Each phase of a servo motor needs one rigid conductor from a circuit board inside the housing to a plug outside. Datum: the centre of the post's hole at the housing's outer face; x rearward, z outward.

- Terminal block: square hole, 1.08 wide, from z −3 to 1.2.
- Board: its soldered face looks rearward at x −0.67. The edge is at z −3.8, and pads may reach z −10.
- Plug: square way for a 1.14 post, centred at z 2.8, entered from behind. Its nose is at x −1.87 and its contacts want 7.5 mm of post.
- Neighbouring posts stand 3.96 away.
- Current 4 A, 12.6 A peak; 100 °C; resin round the inner end.
- 60,000 a year.

The plug wants a 1.14 mm square, and that section also suits the current: 12.6 A / 1.3 mm² = 9.7 A/mm² at peak and 3.1 at 4 A. It is brass C260, tinned for solder and contact.

The post is blanked complete, elbow included, from strip as thick as it is wide. Nothing is bent afterwards, so both legs keep their angle.

The inner leg reaches z −9.2 and laps the board by 5.4 mm, with 0.1 mm left for solder. The square bites into the block's hole by 0.06 mm. The elbow has a radius of 1.6 on its centre line, which begins just where the block's support ends. The outer leg runs forward to x −9.37, the full 7.5 mm past the plug's nose. Both tips are chamfered 0.2 on all four sides to find their way in. With the two cut sides alone chamfered, the inner tip would still be 1.14 wide across the strip's thickness, meet the rim of the 1.08 hole with 0.03 mm too much on each side, and shave it or stick. At 0.74 square it enters with 0.17 mm to spare on each side. The chamfers on the strip's two faces are coined in the blanking die before the outline is cut, so the cut trims what the coining spreads.

The part in build123d (millimetres):

```python
"""Phase post."""

from build123d import *

FRAME = 80
CORE_AT, SHEET, SHEETS = 27, 0.5, 88
CORE_L = SHEET * SHEETS
CORE_END = CORE_AT + CORE_L
POST_H = 6
PIN_CHAMFER = 0.2
RING_T = 1.2
RING_AT = CORE_END + POST_H
PHASE_POST_W = 1.14
PHASE_POST_R = 1.6
PHASE_TAIL_END = 30.8
PHASE_GRIP = 7.5
SOLDER_GAP = 0.1
PHASE_PLUG_AT = 77
PHASE_H = 2.8
PHASE_POST_AT = RING_AT + RING_T + SOLDER_GAP + PHASE_POST_W / 2


def phase_post_outline():
    """y = 0 is the housing's face and X runs rearward: its tail reaches in to the connection ring, and its other leg points forward into the plug."""
    half, tail, tip = PHASE_POST_W / 2, PHASE_TAIL_END - FRAME / 2, PHASE_PLUG_AT - PHASE_GRIP - PHASE_POST_AT
    with BuildSketch() as sketch:
        with BuildLine():
            outer = FilletPolyline((half, tail), (half, PHASE_H + half), (tip, PHASE_H + half), radius=PHASE_POST_R + half)
            inner = FilletPolyline((-half, tail), (-half, PHASE_H - half), (tip, PHASE_H - half), radius=PHASE_POST_R - half)
            Line(outer @ 0, inner @ 0)
            Line(outer @ 1, inner @ 1)
        make_face()
    return sketch.sketch


with BuildPart() as part:
    extrude(Plane.XZ * phase_post_outline(), PHASE_POST_W / 2, both=True)
    chamfer(part.edges().group_by(Axis.X)[0] + part.edges().group_by(Axis.Z)[0], PIN_CHAMFER)  # both tips, on all four sides

result = part.part
```
